- This is the rear half of a clamp that holds a clutch lever's bracket on a motorcycle handlebar.
- Datum: bar axis = x; x = 0 at the switch housing, which lies outboard; y forward.
- Bar: 25.4 mm.
- Front half: ends at y = +0.3. Its outline, to be continued, is a flange of 28.7 mm radius and 3.4 mm thickness at x = 0, then a ring of 23.8 mm radius back to about x = -27, with a hump over each screw, about 13.5 mm wide, that stands out to z = ±25.4.
- Screws: two 1/4-20, 25.4 mm long under the head, at x = -15, z = ±18, with washers 12.7 mm across and 1.6 mm thick. The front half's threads start at y = 0.3 and are 13 mm deep; at least 9.5 mm must engage.
- Load: 5,500 N from each screw, at 7 N m.
- Rain and road salt; bright chrome parts all round.
- 12,000 a year.

The cap must squeeze the bar and never meet the front half, so it ends at y = -0.3 and leaves a gap of 0.6 mm.

The screw length sets the washer seats. At y = -13 the tips reach -13 - 1.6 + 25.4 = 10.8, which engages 10.5 mm and stays short of the thread's end. Each seat is sunk, 13 mm across on its flat floor, and widens outward as draft. The washer presses it with about 5,500 / 90 = 61 MPa.

A380 aluminium, pressure die cast along the screws, gives seats, flange and hollows in one shot. Only the two 6.8 mm holes are drilled, and then the part is chromed. The flange's face leans by 1 degree for draft.

Hollows in the bar seat leave lands to grip the bar and take out metal. Tightening much above 7 N m would eat up the cap's margin.

The model, in CadQuery:

```python
"""Cap."""

from math import radians, sqrt, tan
import cadquery as cq

BAR_D = 25.4  # 1 inch handlebar
SPLIT = 0.3  # each half stops this short of the bar's axis, so that the screws squeeze the bar
FLANGE_R, FLANGE_T = 28.7, 3.4
RING_R, RING_W = 23.8, 27.5
RELIEFS = [(-8.2, -3.2, 50, 16), (-24.3, -20.8, 50, 14.8), (-22.5, -11.8, 13, 16.5)]
SCREW_X, SCREW_Z = -15, 18
BOSS = [(-18, 15.6, 8.8, 0.6), (-15.5, 21.5, 8.8, 0.6), (-13, 24.3, 8.8, 0.6), (-9, 25, 8.8, 0.6), (-4.5, 25.3, 8.8, 0.6),
        (0, 25.4, 8.8, 0.6), (4.5, 25.4, 8.8, 0.62), (9, 25.3, 8.8, 0.7), (13, 25.2, 8.8, 0.78), (16.5, 25.1, 8.8, 0.85),
        (19.7, 24.9, 8.8, 0.92), (22.5, 24.1, 8.6, 0.92), (24.3, 22, 8, 0.88), (25.2, 19, 7.1, 0.8), (25.7, 15.5, 5.8, 0.7), (26.1, 12.9, 4.2, 0.6)]
SEAT_Y, SEAT_D = -13, 14
SCREW_CLEAR = 6.8
CHEEK_Z = 13.2
SCREWS = [(SCREW_X, z) for z in (SCREW_Z, -SCREW_Z)]


def outline(corners):
    """A face through corners (x, y, radius), anticlockwise."""
    points = [(x, y) for x, y, _ in corners]
    sketch = cq.Sketch().polygon(points + points[:1])
    for x, y, radius in corners:
        if radius:
            sketch = sketch.reset().vertices(cq.selectors.NearestToPointSelector((x, y, 0))).fillet(radius)
    return sketch.reset()


def boss_section(y, top, half, full):
    """A screw boss across y: a hump whose flanks flare out into the ring or, beyond the split, into the front half's flat sides at CHEEK_Z."""
    foot = max(sqrt(max(RING_R**2 - y**2, 0)), CHEEK_Z) - 0.5
    flank = [(half, foot), (0.62 * half, foot + 0.4), (full * half, top), (0, top)]
    return (
        cq.Workplane("XZ", origin=(SCREW_X, y, 0))
        .bezier(flank)
        .bezier([(-x, z) for x, z in reversed(flank)])
        .close()
        .val()
    )


def half_ring():
    """The flanged half ring of the cap with its bosses, still solid inside."""
    profile = [(0, 0, 0), (0, FLANGE_R, 2.2), (-FLANGE_T + 0.2, FLANGE_R, 0.9), (-FLANGE_T - 0.2, RING_R, 1.5),
               (-RING_W + 1, RING_R, 3), (-RING_W - 1, 0, 0)]
    bosses = cq.Workplane(obj=cq.Solid.makeLoft([boss_section(*row) for row in BOSS])).mirror("XY", union=True)
    ring = cq.Workplane("XY").placeSketch(outline(profile)).revolve(360, (0, 0, 0), (1, 0, 0))
    # the cap's side of the split, with 1 degree of draft on the flange's face
    reach = 40
    half = (
        cq.Workplane("XY")
        .polyline([(0, -SPLIT), (-reach, -SPLIT), (-reach, -SPLIT - reach), (-reach * tan(radians(1)), -SPLIT - reach)])
        .close()
        .extrude(reach, both=True)
    )
    return bosses.union(ring).intersect(half)


def bar(radius):
    """A round bar along the bar's axis."""
    return cq.Workplane("YZ").circle(radius).extrude(1.5 * RING_W, both=True)


def relief(x0, x1, height, floor):
    """A cored hollow in a half of the bar seat; the lands between the hollows grip the bar."""
    return (
        cq.Workplane("XZ")
        .center((x0 + x1) / 2, 0)
        .rect(x1 - x0, height)
        .extrude(floor + 1, taper=2.5)
        .intersect(bar(floor))
        .edges("not >Y")
        .fillet(0.8)
    )


def screw_seat(x, z):
    """The sunk seat of a washer, rounded in its corner."""
    cone = cq.Solid.makeCone(SEAT_D / 2, SEAT_D / 2 + 0.6, 12, cq.Vector(x, SEAT_Y, z), cq.Vector(0, -1, 0))
    return cq.Workplane(obj=cone).faces(">Y").edges().fillet(0.5)


def cap_body():
    """The cap as cast, before its screw holes."""
    body = half_ring()
    for x, z in SCREWS:
        body = body.cut(screw_seat(x, z))
    body = body.cut(bar(BAR_D / 2))
    for row in RELIEFS:
        body = body.cut(relief(*row))
    return body


cap = (
    cap_body()
    .copyWorkplane(cq.Workplane("XZ", origin=(0, -FLANGE_R, 0)))
    .pushPoints(SCREWS)
    .hole(SCREW_CLEAR)
)

result = cap
```
